On each side of a wafer rack's mouth, this piece locates a second rack turned over onto the first, and gives the rack a bearing when it stands on end. Coordinates in mm run along from the middle wafer, out from the middle plane, and up. It seats on a comb's back at 55 out, with M2 threads at (±60.2, 55, 106.5), and on end posts whose outer faces are at ±65, 43 to 55 out, with M2 threads at (±65, 48, 106.5). Everything is flush at 109 high. The tool's contact plane is at ±71.65. Pins with 3.48 shanks and 4.0 collars, coned at 90°, and with hollow tails that are rolled out to 4.4 under this piece, sit at (±67.5, 54) on one side; the other side receives the second rack's 3.2 noses with 0.2 to 0.4 of play. A hand may press inward with 100 N. Make 600 a year, for 550 °C.

One shape does for both sides: a flat C, 5 mm thick, milled from 316 flat bar. Its back runs along the comb, and its ears reach 11 mm over the posts and end in the contact plane. The span between the ears is finished to the measured frame so that both bear, and a 0.5 mm chamfer starts them over the posts.

Each ear has a 3.5 mm hole with a 4.0 mm countersink. It holds a pin's shank and collar, or takes a 3.2 mm nose with 0.3 mm of play.

The back is 6.5 mm wide. Even without the comb behind it, 100 N over 130 mm gives 3,250 N·mm ÷ 35 mm³ = 93 MPa. Four counterbores, 3.3 mm deep, sink the M2 cap heads, so nothing stands out of the contact plane or the sides. The outer corners are clipped.

CAD program (CadQuery, mm):

```python
"""Flange. Seats on a comb's back at y = 0, which is 55 out; z = 0 is the middle of its thickness, 106.5 up. Both ears bear on the posts: their span is finished to the measured frame."""

import cadquery as cq

SLOTS, PITCH = 25, 4.76
FIRST_SLOT = 14.53  # from the contact plane to the middle of the nearest slot
WIDTH = 110
INSIDE_L = 124  # between the end posts' inner faces
EDGE_BREAK = 0.2
PLATE_T = 3
FLANGE_W, FLANGE_T = 6.5, 5
EAR_L = 11
EAR_LEAD = 0.5  # chamfer that starts an ear over its post
CLIP_L, CLIP_W = 7.5, 4.5
SIDE_SCREW_X, END_SCREW_Y = 60.2, 48
PIN_X, PIN_Y, PIN_HOLE_D = 67.5, 54, 3.5
PIN_COLLAR_D = 4
CLEAR_D = 2.4
BORE_D, BORE_DEPTH = 4.2, 3.3
OUTER_Y = WIDTH / 2
SLOT_X = [(n - (SLOTS - 1) / 2) * PITCH for n in range(SLOTS)]
FACE_X = INSIDE_L / 2 + PLATE_T
CONTACT_X = SLOT_X[-1] + FIRST_SLOT  # the contact plane, where the ears end
EAR_T = CONTACT_X - FACE_X
PIN_HOLES = [(s * PIN_X, PIN_Y - OUTER_Y) for s in (-1, 1)]
FLANGE_BORES = [cq.Plane((s * SIDE_SCREW_X, FLANGE_W, 0), (1, 0, 0), (0, 1, 0)) for s in (-1, 1)]
FLANGE_BORES += [cq.Plane((s * CONTACT_X, END_SCREW_Y - OUTER_Y, 0), (0, 1, 0), (s, 0, 0)) for s in (-1, 1)]

flange = (
    cq.Workplane("XY")
    .polyline([
        (-CONTACT_X, -EAR_L), (CONTACT_X, -EAR_L), (CONTACT_X, FLANGE_W - CLIP_W), (CONTACT_X - CLIP_L, FLANGE_W),
        (CLIP_L - CONTACT_X, FLANGE_W), (-CONTACT_X, FLANGE_W - CLIP_W),
    ])
    .close()
    .extrude(FLANGE_T / 2, both=True)
    .faces(">Z").edges().chamfer(EDGE_BREAK)
)
notch = (
    cq.Workplane("XY")
    .polyline([
        (-FACE_X - EAR_LEAD, -EAR_L), (FACE_X + EAR_LEAD, -EAR_L), (FACE_X, EAR_LEAD - EAR_L), (FACE_X, 0),
        (-FACE_X, 0), (-FACE_X, EAR_LEAD - EAR_L),
    ])
    .close()
    .extrude(FLANGE_T, both=True)
)
flange = flange.cut(notch)
flange = (
    flange.copyWorkplane(cq.Workplane("XY", origin=(0, 0, FLANGE_T / 2)))
    .pushPoints(PIN_HOLES)
    .cskHole(PIN_HOLE_D, PIN_COLLAR_D, 90)
)
for plane in FLANGE_BORES:
    flange = (
        flange.copyWorkplane(cq.Workplane(plane))
        .pushPoints([(0, 0)])
        .cboreHole(CLEAR_D, BORE_D, BORE_DEPTH, EAR_T)
    )

result = flange
```
